A rover's electronics are wired on the bench and lowered into its body as one unit. Design the carrier, one a year. Room: 480 x 345 mm. Datum: its centre (x, y).

- Floor posts, M4: x = ±140 at y = -160, 40, 160.
- Six motor controllers at x = ±190, y = -130, -68, -6, and four units at y = 112, x = -95, -10, 85, 190. Each has two M3 threads underneath, at ±18 in y.
- Contactor at (102, -148): M3 at ±24 in x.
- Power board at (0, -68): posts at (±60, ±90), (±60, 1), (0, ±90) from its centre. Drive board at (-185, 112): (±40, ±27). Posts press into 4.2 mm holes.
- Braking resistor at (-111, -62): M4 at (±18.5, ±29). It is rated 150 W and needs a metal surface to shed heat.
- Load: about 2 kg, with shocks. Mass counts.

The resistor settles the material. It needs metal under it, so the carrier is an aluminium sheet that also serves as its heat sink. Plastic or laminate would need a separate cooler.

The sheet is 470 x 340 x 1.5 mm, with corners of 8 mm radius. It stays flat: six posts carry it, and cutting by laser is the only step.

All fixings are plain holes: 3.4 mm for the units, 4.5 mm for floor posts and resistor, 4.2 mm for the pressed board posts. So the cased units are screwed on from below, and nothing is tapped in thin sheet.

Eight windows under and between boards and units take out about 0.16 kg, a quarter of the sheet. None lies under the resistor, where the metal must lead heat away.

CAD program (build123d, mm):

```python
"""Electronics tray. It is also the braking resistor's heat sink."""

from build123d import *

def corners(x, y):
    return [(i * x, j * y) for i in (-1, 1) for j in (-1, 1)]


CLEARANCE = {3: 3.4, 4: 4.5, 5: 5.5, 6: 6.6}
TRAY = (470, 340)
TRAY_T = 1.5
TRAY_LEGS = [(x, y) for x in (-140, 140) for y in (-160, 40, 160)]
BOARDS = {"Battery board": (150, 86), "Power board": (130, 190), "Drive board": (90, 64)}
BOARD_AT = {"Battery board": (-5, 0), "Power board": (0, -68), "Drive board": (-185, 112)}
BOARD_HOLES = {name: corners(w / 2 - 5, h / 2 - 5) for name, (w, h) in BOARDS.items()}
BOARD_HOLES["Power board"] += [(-60, 1), (60, 1), (0, -90), (0, 90)]
CONTROLLERS_Y = (-130, -68, -6)
UNITS = {"Satellite receiver": ((44, 64, 20), (-95, 112)), "Converter": ((64, 74, 30), (-10, 112)), "Ethernet switch": ((64, 90, 24), (85, 112)), "Radio": ((56, 84, 22), (190, 112))}
CONTROLLERS = [(s * 190, y) for s in (1, -1) for y in CONTROLLERS_Y]
UNIT_BOLT = 18
CONTACTOR_AT = (102, -148)
CONTACTOR_TAPS = [(-24, 0), (24, 0)]
RESISTOR_AT = (-111, -62)
RESISTOR_HOLES = corners(18.5, 29)


def cut_holes(d, places):
    with BuildSketch() as sketch:
        with Locations(*places):
            Circle(d / 2)
    return sketch.sketch


CUT = Mode.SUBTRACT
TRAY_WINDOWS = [(BOARD_AT["Power board"], (96, 150)), (BOARD_AT["Drive board"], (60, 36)), ((110, -54), (68, 132)),
                ((-64, 112), (38, 70)), ((48, 112), (46, 70)), ((138, 108), (76, 62)), *(((s * 195, 50), (56, 36)) for s in (-1, 1))]
RESISTOR_BOLTS = [(RESISTOR_AT[0] + x, RESISTOR_AT[1] + y) for x, y in RESISTOR_HOLES]
TRAY_STANDOFFS = [(BOARD_AT[name][0] + x, BOARD_AT[name][1] + y) for name in ("Power board", "Drive board") for x, y in BOARD_HOLES[name]]
TRAY_BOLTS = [(x, y + s * UNIT_BOLT) for x, y in (*CONTROLLERS, *(at for _, at in UNITS.values())) for s in (-1, 1)]
TRAY_BOLTS += [(CONTACTOR_AT[0] + x, CONTACTOR_AT[1] + y) for x, y in CONTACTOR_TAPS]

with BuildPart() as tray:
    with BuildSketch():
        RectangleRounded(*TRAY, 8)
        add(cut_holes(CLEARANCE[4], TRAY_LEGS + RESISTOR_BOLTS), mode=CUT)
        add(cut_holes(CLEARANCE[3], TRAY_BOLTS), mode=CUT)
        add(cut_holes(4.2, TRAY_STANDOFFS), mode=CUT)
        for at, size in TRAY_WINDOWS:
            with Locations(at):
                RectangleRounded(*size, 8, mode=CUT)
    extrude(amount=TRAY_T)

result = tray.part
```
